Two ties meet a bending upright near the floor. This bracket helps to carry their flanges.

Datum: x = 0 at the middle of the upright's width, y = 0 at its front face, z = 0 at the floor. The upright is a flat oval steel tube, 150 mm wide along x and 50 deep. It bends rearward on a 220 mm centreline radius about y = 245, z = 259.

- Flange A faces forward: back at y = 0, centre at x = 60, z = 168.
- Flange B faces +x: back at x = 89, centre at y = 94, z = 168.

Both are mild steel, 116 wide, 97 high and 12 thick. A partner bracket holds them from z = 188 up; the top of yours is at z = 148. Allow 880 N along tie A and 500 N along tie B. Feet and cleaning hands reach it. We need 300 a year.

The flanges stand clear of the tube where it curves away, so the bracket has to fill the gap and stay flat. I use 8 mm S235 plate, laser cut, tumbled because hands reach its edges, then welded and powder coated with the tower.

It wraps half of the tube, from the middle of its width to flange B. One straight edge meets flange A at y = 0, the other meets flange B at x = 89.

The tube slopes through the plate's thickness. I therefore cut the notch to the tube's front at the upper face and its rear at the lower face: 64 mm long, with 25 mm corners. At the opposite faces that leaves gaps of 4 and 6 mm, which the weld fills.

The narrowest strip, beside the tube, is 14 mm wide. Tie B's 500 N across 14 × 8 mm is 4.5 MPa of shear, so the thickness is there for sound welds and stiffness.

I round the plate's two corners at x = 0 to a 10 mm radius, because tumbling only breaks their edges. The front one stands 27 mm ahead of the tube at ankle height, clear of flange A, and left square it could cut a foot.

CAD program (FreeCAD, mm):

```python
"""Lower corner. The brief's x = 0, y = 0 is at x = -545, y = 160 here; the plate's underside, at z = 140 in the brief, is at z = 0."""

import FreeCAD as App
import Part
from FreeCAD import Vector

TOWER_OVAL_W = 150
HALF = 25  # half the depth of the flat oval tubes
PLATE = 6
HEAVY = 8
SOLE = 8
FLOOR = SOLE + PLATE
TOWER_X = -545
TOWER_Y = 535
TOWER_HALF = 350
TOWER_BEND = 220
TOWER_FACE, TOWER_SIDE = TOWER_Y - TOWER_HALF - HALF, TOWER_X + TOWER_OVAL_W / 2
FRONT_BEND = Vector(TOWER_Y - (TOWER_HALF - TOWER_BEND), FLOOR + HALF + TOWER_BEND, 0)
TIE_Z = 168
LEG_Y = 254
CORNER_X, CORNER_Z = TOWER_SIDE + 14, (TIE_Z + 20, TIE_Z - 20 - HEAVY)  # two plates straddle the tower's front bend and carry both flanges there
CORNER_R = 10  # for the two corners at the middle of the tube's width, which feet and hands reach


def upright_edges(shape):
    return [e for e in shape.Edges if e.BoundBox.ZLength > HEAVY / 2]


z = CORNER_Z[1]

outer, inner = (
    FRONT_BEND.x - (r * r - (FRONT_BEND.y - h) ** 2) ** 0.5
    for r, h in ((TOWER_BEND + HALF, z + HEAVY), (TOWER_BEND - HALF, z))
)
notch = Part.makeBox(
    TOWER_OVAL_W, inner - outer, HEAVY, Vector(TOWER_X - TOWER_OVAL_W / 2, outer, 0)
)
notch = notch.makeFillet(HALF, upright_edges(notch))

outline = Part.makePolygon([
    Vector(TOWER_X, TOWER_FACE, 0),
    Vector(CORNER_X, TOWER_FACE, 0),
    Vector(CORNER_X, LEG_Y + 34, 0),
    Vector(TOWER_X, inner + 14, 0),
    Vector(TOWER_X, TOWER_FACE, 0),
])
plate = Part.Face(outline).extrude(Vector(0, 0, HEAVY))
plate = plate.makeFillet(
    CORNER_R, [e for e in upright_edges(plate) if e.CenterOfMass.x < TOWER_X + 1]
)

result = plate.cut(notch)
Part.show(result)
```
